- Hinges the outer segment of a prosthetic finger on its thumb side, and is the lever by which a link bends that segment.
- Datum: the middle joint's axis; x to the fingertip, z to the back of the finger.
- Joint shaft: a 1.99 mm spigot at (0, 0).
- Link pin: 2.02 mm in diameter, held in this part at (3.11, −3.11).
- The plastic core of the segment takes two 1.6 mm countersunk screws, heads 3 mm, at (7, 1.5) and (14.3, 0.3).
- Sideways room: from the link's outer face, 5.3 mm off the finger's mid-plane, to the finger's side at 7.5 mm.
- Load: the link pulls with up to 230 N, 2.8 mm from the joint's axis; rearward when the finger is straight, toward the palm side when it is closed.
- Handled, knocked and splashed; it is in view.
- Make 360 a year.

All the holes are parallel and the room is just over 2 mm wide, so this is a flat plate. I cut it by laser from 2 mm stainless 304, which needs no coating where it shows. Both pivot holes are then drilled and reamed to 2 mm in one jig, because their 4.4 mm distance sets how far the joint bends.

The pin is pressed in with 0.02 mm. It bears on 2 × 2 mm, so 230 N makes 58 MPa, and 1 mm of metal is left round its hole, or 0.7 mm at the faces, where the plate's edge is rounded.

The outline wraps round the holes: 2.9 mm radius at the joint, 2 at the pin and 2.3 at the front screw. Ahead of the lever the underside steps up.

The screws stand 7.4 mm apart. The link's pull turns the plate with 230 N × 2.8 mm = 0.64 Nm, or at most 87 N on each. Their heads sink flush into 90° countersinks, so they don't catch on cloth. With sharp edges the plate itself still would, and on the palm side it could also scratch skin: the outer edge stands about 1 mm out from the finger's rounded side, and the lever's corner about 2 mm, so that there the inner edge is bare too. So that corner, and the small one where the step ends, have a 0.5 mm radius, and the edges round both faces a 0.3 mm rounding. The blanks get this rounding in a centrifugal tumbler, before the holes are reamed and countersunk, so that the holes keep their size.

CAD program (build123d, mm):

```python
"""Left cheek.

In the finished part the middle joint's axis is at (42, 0.3), x runs to the fingertip and y toward the palm; the outer face is at z = 0.
The points below are drawn with y toward the back of the finger, and mirrored at the end.
"""

import math
from build123d import *

def polar(radius, angle, centre=(0, 0)):
    return centre[0] + radius * math.cos(math.radians(angle)), centre[1] + radius * math.sin(math.radians(angle))


MIDDLE = (42, -0.3)
CHEEK_PIN = polar(4.4, -45, MIDDLE)
PIN_D = 2
FORK_IN, FORK_OUT = 5.4, 7.4             # the plate's inner and outer face, from the finger's mid-plane
CHEEK_SCREWS = ((49, 1.2), (56.3, 0))
CHEEK_SCREW = (1.6, 3, 6)
CHEEK_OUTLINE = ((*MIDDLE, 2.9), (43, 1.9, 3), (*CHEEK_PIN, 2), (*CHEEK_SCREWS[1], 2.3))
CHEEK_STEP = ((49.2, -2), (55.5, -2.35), (55.5, -7), (50.6, -7))
STEP_CORNERS = ((49.8, -4.2), (55.4, -2.6))   # about where the step leaves the outline: the lever's front corner, and the step's front end
CORNER_R, EDGE_R = 0.5, 0.3              # the plate stands out from the finger's side, and mustn't catch or scratch


def outline(points, radius=0, grow=0):
    """A face in XY through points, its corners rounded as far as their sides allow."""
    if not radius:
        return Face(Wire.make_polygon(points))
    corners, edges, ends = [Vector(*p) for p in points], [], []
    turn = math.copysign(1, sum(a.cross(b).Z for a, b in zip(corners, corners[1:] + corners[:1])))
    sides = [(b - a).normalized() for a, b in zip(corners, corners[1:] + corners[:1])]
    outward = [Vector(s.Y, -s.X) * turn for s in sides]
    corners = [p + (m + n) * (grow / (1 + m.dot(n))) for p, m, n in zip(corners, outward[-1:] + outward, outward)]
    for a, p, b in zip(corners[-1:] + corners, corners, corners[1:] + corners[:1]):
        u, v = (a - p).normalized(), (b - p).normalized()
        back = min(radius / math.tan(math.radians(u.get_angle(v)) / 2), 0.47 * (a - p).length, 0.47 * (b - p).length)
        edges.append(Edge.make_tangent_arc(p + u * back, -u, p + v * back))
        ends.append((p + u * back, p + v * back))
    lines = [Edge.make_line(a[1], b[0]) for a, b in zip(ends, ends[1:] + ends[:1])]
    return Face(Wire([e for pair in zip(edges, lines) for e in pair]))


def hull(circles, grow=0):
    """A face in XY wrapped round circles (x, y, radius)."""
    outer = [max(circles, key=lambda c: c[0] * u + c[1] * v + c[2]) for u, v in (polar(1, -a) for a in range(360))]
    circles, touch = [(c[0], c[1], c[2] + grow) for c, before in zip(outer, outer[-1:] + outer) if c != before], []
    for (x0, y0, r0), (x1, y1, r1) in zip(circles, circles[1:] + circles[:1]):
        angle = math.degrees(math.atan2(y1 - y0, x1 - x0) + math.acos((r0 - r1) / math.hypot(x1 - x0, y1 - y0)))
        touch.append((polar(r0, angle, (x0, y0)), polar(r1, angle, (x1, y1))))
    edges = []
    for (a, b), (c, _) in zip(touch, touch[1:] + touch[:1]):
        edges += [Edge.make_line(a, b), Edge.make_tangent_arc(b, Vector(*b) - Vector(*a), c)]
    return Face(Wire(edges))


def cheek_outline():
    return (hull(CHEEK_OUTLINE) - outline(CHEEK_STEP, 0.6)).faces()[0]


hand = -1

thread, head, _ = CHEEK_SCREW
with BuildPart() as part:
    with BuildSketch() as sketch:
        add(cheek_outline())
        fillet([v for v in sketch.vertices() if any(math.dist((v.X, v.Y), p) < 0.1 for p in STEP_CORNERS)], CORNER_R)
        with Locations(MIDDLE, CHEEK_PIN):
            Circle(PIN_D / 2, mode=Mode.SUBTRACT)
    extrude(amount=FORK_IN - FORK_OUT)
    fillet([e for face in part.faces().filter_by(Axis.Z) for e in face.outer_wire().edges()], EDGE_R)   # the holes' edges stay as they are
    with Locations(*CHEEK_SCREWS):
        CounterSinkHole(thread / 2 + 0.1, head / 2 + 0.1, counter_sink_angle=90)
    if hand < 0:
        mirror(about=Plane.XZ, mode=Mode.REPLACE)

result = part.part
```
